In a toy's gearbox this piece takes the drive from the motor's pinion and passes it on, 3.6 times slower, to a PA6 wheel. It turns on a fixed 2 mm steel pin between two plastic faces 9.1 mm apart; heights are from the lower one. The pinion is brass, with 10 teeth of module 0.5 and a profile shift of +0.3. Its axis is 11.6 mm away, and its teeth reach from 3.7 to 8.2 mm. The driven wheel has 44 teeth, shifted by -0.3, on an axis 14.1 mm away on the other side, from 0.7 to 3.7 mm, and must turn 12 teeth's worth for each turn here. Its own pinion, above it, has a tip radius of 3.65 mm. The motor runs at 4,800 rpm and stalls at 5.5 mN m. The box is greased and closed. The plant needs 60,000 a year.

A 36-tooth wheel and a 12-tooth pinion, moulded as one piece, give both ratios with nothing to press together. Acetal slides well on the steel pin and runs against PA6 with less wear than against itself.

At stall the small teeth carry 5.5 x 3.6 / 3 = 6.6 N. Over 3 mm of contact that is about 15 MPa at the root. The pinion is shifted by +0.3, which thickens its roots, and the wheel by -0.3 to suit its brass partner.

The wheel is 3 mm wide and sits 0.8 mm above the driven one, so they can't touch within the end play. That play is 0.4 mm, as the gear is 8.7 mm long. A ring 1.3 mm deep thins the wheel to a 1.7 mm web, which evens out the shrinkage and gives the gate a place off the thrust faces. A 4.6 mm hub takes the thrust at a small radius. The bore is 2.15 mm.

CAD program (CadQuery, mm):

```python
"""First gear. Z runs up along the pin, and the lower of the two plastic faces lies at z = 60.1."""

import math
import cadquery as cq

MODULE, SHIFT, BACKLASH = 0.5, 0.3, 0.05
STAGES = ((10, 36), (12, 44), (12, 46))  # from the motor on
GEAR_Z = (60.3, 69)  # the gear's two ends; the plastic faces lie 0.2 beyond them
HIGH_MESH = (64.6, 67.6)
PIN_D = 2
CLUSTER_RECESS = 1.3
GEAR_HUB = 4.6
GEAR_BORE = PIN_D + 0.15


def polar(radius, degrees):
    return radius * math.cos(math.radians(degrees)), radius * math.sin(math.radians(degrees))


def gear_outline(z, teeth, shift=0.0, backlash=BACKLASH, half_step=False):
    """Involute spur teeth of 20 degrees; one lies on +X, or with half_step a gap does."""
    pitch, pressure = MODULE * teeth / 2, math.radians(20)
    base, tip, root = pitch * math.cos(pressure), pitch + MODULE * (1 + shift), pitch - MODULE * (1.25 - shift)
    involute = lambda angle: math.tan(angle) - angle
    thick = MODULE * (math.pi / 2 + 2 * shift * math.tan(pressure)) - backlash
    half = lambda r: math.degrees(thick / 2 / pitch + involute(pressure) - involute(math.acos(min(1, base / r))))
    start, step = max(base, root), 360 / teeth
    flank = (2 * start + tip) / 3
    outline = cq.Workplane("XY", origin=(0, 0, z))
    for k in range(teeth):
        middle = step * (k + half_step / 2)
        foot = polar(root, middle - half(start))
        outline = outline.lineTo(*foot) if k else outline.moveTo(*foot)
        if start > root:
            outline = outline.lineTo(*polar(start, middle - half(start)))
        outline = (
            outline.threePointArc(polar(flank, middle - half(flank)), polar(tip, middle - half(tip)))
            .lineTo(*polar(tip, middle + half(tip)))
            .threePointArc(polar(flank, middle + half(flank)), polar(start, middle + half(start)))
        )
        if start > root:
            outline = outline.lineTo(*polar(root, middle + half(start)))
    return outline.close()


def web_recess(inner, outer, face, depth):
    """The ring that thins a moulded gear to its web."""
    return (
        cq.Workplane("XZ")
        .polyline([(inner, face), (inner + 0.2, face + depth), (outer - 0.2, face + depth), (outer, face)])
        .close()
        .revolve(360, (0, 0), (0, 1))
    )


high = gear_outline(HIGH_MESH[0], STAGES[0][1], -SHIFT).extrude(HIGH_MESH[1] - HIGH_MESH[0])
low = gear_outline(GEAR_Z[0], STAGES[1][0], SHIFT, half_step=True).extrude(HIGH_MESH[0] - GEAR_Z[0])
hub = cq.Workplane("XY", origin=(0, 0, HIGH_MESH[1])).circle(GEAR_HUB / 2).extrude(GEAR_Z[1] - HIGH_MESH[1])

gear = (
    high.union(low)
    .union(hub)
    .cut(web_recess(3.5, 6.9, HIGH_MESH[1], -CLUSTER_RECESS))
    .faces("<Z")
    .workplane(origin=(0, 0, GEAR_Z[0]))
    .cskHole(GEAR_BORE, GEAR_BORE + 0.4, 90)
)

result = gear
```
